In a cast transformer, a high-voltage coil on an epoxy former slides over an earthed screen, and three small parts at each end must keep the two concentric until silica-filled epoxy has filled the gap between them. From the coil's axis and mid-length, the screen's outside is at 42 mm radius, the former's bore is at 46.5 mm radius at its end faces, 57 mm from the middle, and narrows inward by 0.5° a side, and the live shield in the former ends 51 mm from the middle. The coil weighs about 2 kg, the filled gap is part of the insulation tested at 42 kV and must hold no voids, and 18,000 pieces are needed a year.

These pieces stay in the main insulation for good, so they should behave like the resin around them. I press them from silica-filled epoxy moulding compound and tumble them rough, so that the casting resin bonds to them and leaves no seam where discharges could start.

Each is a short curved block, 4.5 mm thick at its outer end to fill the gap there. It is 6 mm long, which takes it from the former's end face to the live shield's edge and no further, so it stays out of the wall directly between shield and screen.

It spans 14°, about 11 mm of arc. Three of them block 42° of the 360° at each end, so the resin can still run in. Strength doesn't set the size: if one block at each end takes half the coil's 20 N, the pressure is 10 / (6 x 10.8) = 0.15 MPa.

A 1° draft toward the inner end frees the block from its mould and eases it into the narrowing bore. It also leaves thin crevices that widen inward, to 6 x tan 1° = 0.1 mm at the screen and 0.05 mm at the bore, where the filled casting resin may not reach. So I bed each block in epoxy over both curved faces, enough to squeeze out all round and leave no air. This also spreads the coil's weight over the block and holds it in place until the casting.

The model, in CadQuery:

```python
"""Coil spacer. Centres the former on the screen; the resin runs in between the spacers."""

from math import asin, cos, radians, sin, tan
import cadquery as cq

DRAFT = 1


class Layer:
    def __init__(self, r, build, length):
        self.r = r
        self.build = build
        self.length = length


FORMER_DRAFT = 0.5
TUBE = Layer(34.5, 1, 116)
INNER_SECONDARY = Layer(TUBE.r + TUBE.build, 2.5, 108)
BARRIER = Layer(INNER_SECONDARY.r + INNER_SECONDARY.build, 0.5, TUBE.length)
OUTER_SECONDARY = Layer(BARRIER.r + BARRIER.build, INNER_SECONDARY.build, INNER_SECONDARY.length)
SCREEN = Layer(OUTER_SECONDARY.r + OUTER_SECONDARY.build, 1, TUBE.length)
GAP = Layer(SCREEN.r + SCREEN.build, 4, 114)  # the body's resin fills it; with the former it is the main insulation
FORMER = Layer(GAP.r + GAP.build, 3, GAP.length)
SPACER_L = 6
SPACER_ARC = 14


def former_bore(z):
    """A point of the former's bore, which widens from the middle to both ends."""
    return FORMER.r + abs(z) * tan(radians(FORMER_DRAFT)), z


mouth, end = former_bore(GAP.length / 2)


def section(plane, inset):
    """The spacer's outline on a workplane, drawn in by the inset on all sides."""
    inner, outer = GAP.r + inset, mouth - inset
    a_inner = radians(SPACER_ARC / 2) - asin(inset / inner)
    a_outer = radians(SPACER_ARC / 2) - asin(inset / outer)
    return (
        plane.moveTo(inner * cos(a_inner), -inner * sin(a_inner))
        .lineTo(outer * cos(a_outer), -outer * sin(a_outer))
        .threePointArc((outer, 0), (outer * cos(a_outer), outer * sin(a_outer)))
        .lineTo(inner * cos(a_inner), inner * sin(a_inner))
        .threePointArc((inner, 0), (inner * cos(a_inner), -inner * sin(a_inner)))
        .close()
    )


foot = section(cq.Workplane("XY", origin=(0, 0, end - SPACER_L)), SPACER_L * tan(radians(DRAFT)))
spacer = section(foot.workplane(offset=SPACER_L), 0).loft()

result = spacer
```
